A hoist gantry rolls inside the base of a gait trainer, and its two posts stand above the base's cover. One connector per side passes through a slot in that cover. Datum: y from the connector's middle, rearward positive; z from the floor.

- Outer face: two guide blocks at y ±150, z 108, each with four M5, 36 along y by 32 along z.
- Slot: 17 wide at z 270 to 290, from 4.5 outside the blocks' mounting face to 12.5 inside it.
- Inner face: the post's 3 mm wall with a 1 mm shim, above z 294. M8 screws come through that wall from the machine's middle at y −170, 0 and 170, z 315 and 400.
- Right side only: drive-nut bracket, M8 at y −70, z 189 and 252; 4.2 kN along y.
- Left side only: chain bracket, M5 at y −130 and −110, z 232; four cables up to 9 mm thick rise through the slot between y 60 and 97.

Worst load: 1.1 kN down with 1.26 kN m of forward tilt. 80 a year.

The slot decides the form: a flat plate, edge-on to it. I choose 10 mm S235, which leaves 4.5 and 2.5 mm to the slot's edges and gives the post's six M8 screws 10 mm of thread.

The plate is 390 by 340 mm, so it spans both guide blocks and the post. The tilt puts 1.26 kN m / 0.3 m = 4.2 kN on each block. In the plate itself it matters little: beside the upper window two columns 85 mm wide remain, and bending there is about 6 MPa.

The cables are thinner than the plate. A gate 37 mm wide joins the middle window to the upper one, so they rise through the slot within the plate's own thickness and the slot needn't grow.

Both sides' holes are in every plate, so one part serves left and right. It is laser-cut, then drilled and tapped, and powder-coated. The threads and the seats of guide blocks, shims, brackets and screw heads are masked from the coat, which would clog the threads and creep under the screws' clamp.

CAD program (FreeCAD, mm):

```python
"""Post blade."""

import FreeCAD as App
import Part
from FreeCAD import Vector

CROSS_Z = 48
BEAM_H = 120
BEAM_Z = CROSS_Z + BEAM_H / 2
BEAM_TOP = CROSS_Z + BEAM_H
BLOCK_HOLES = [(a, b) for a in (-18, 18) for b in (-16, 16)]
GANTRY_Y = 1470
SLED_T, SLED_HALF, SLED_Z, SLED_BLOCKS = 10, 195, (80, 420), (-150, 150)
SHIM_Y = (-170, 0, 170)
SHIM_Z = (315, 400)
SLED_SCREWS = [(y, z) for y in SHIM_Y for z in SHIM_Z]
NUT_Y = 1400
NUT_BLOCK_SCREWS = (189, 252)
GANTRY_CHAIN = (35, 18, 42)
CHAIN_SCREWS = (-10, 10)
BLADE_CHAIN_Y = -120
TROUGH_T = 2
CABLE_GATE = (60, 97)
CHAIN_ARM_Z = BEAM_TOP + TROUGH_T + 2 * GANTRY_CHAIN[2]
CHAIN_ARM_SCREWS = [(BLADE_CHAIN_Y + y, CHAIN_ARM_Z - 22) for y in CHAIN_SCREWS]
CLEAR = {3: 3.4, 4: 4.5, 5: 5.5, 6: 6.6, 8: 9, 10: 11, 12: 13.5}


def rectangle(u0, u1, v0, v1, radius=0, thickness=SLED_T):
    """A plate across X, centred on the YZ plane, with rounded corners."""
    plate = Part.makeBox(thickness, u1 - u0, v1 - v0, Vector(-thickness / 2, u0, v0))
    if radius:
        corners = [e for e in plate.Edges if e.BoundBox.XLength > thickness / 2]
        plate = plate.makeFillet(radius, corners)
    return plate


def window(u0, u1, v0, v1, radius=0):
    return rectangle(u0, u1, v0, v1, radius, SLED_T + 2)


def holes(points, diameter):
    return [
        Part.makeCylinder(diameter / 2, SLED_T + 2, Vector(-SLED_T / 2 - 1, y, z), Vector(1, 0, 0))
        for y, z in points
    ]


blade = rectangle(-SLED_HALF, SLED_HALF, *SLED_Z, 8)
cuts = [
    window(-110, 110, 330, 385, 12),
    window(-45, 115, 165, 255, 12),
    window(-105, 105, 0, 125, 12),
    window(*CABLE_GATE, 245, 340),  # the cables pass the cover's slot in here
]
cuts += holes(CHAIN_ARM_SCREWS, 5)
cuts += holes([(y + a, BEAM_Z + b) for y in SLED_BLOCKS for a, b in BLOCK_HOLES], CLEAR[5])
cuts += holes(SLED_SCREWS, 8)
cuts += holes([(NUT_Y - GANTRY_Y, z) for z in NUT_BLOCK_SCREWS], CLEAR[8])
for tool in cuts:
    blade = blade.cut(tool)

result = blade.removeSplitter()
Part.show(result)
```
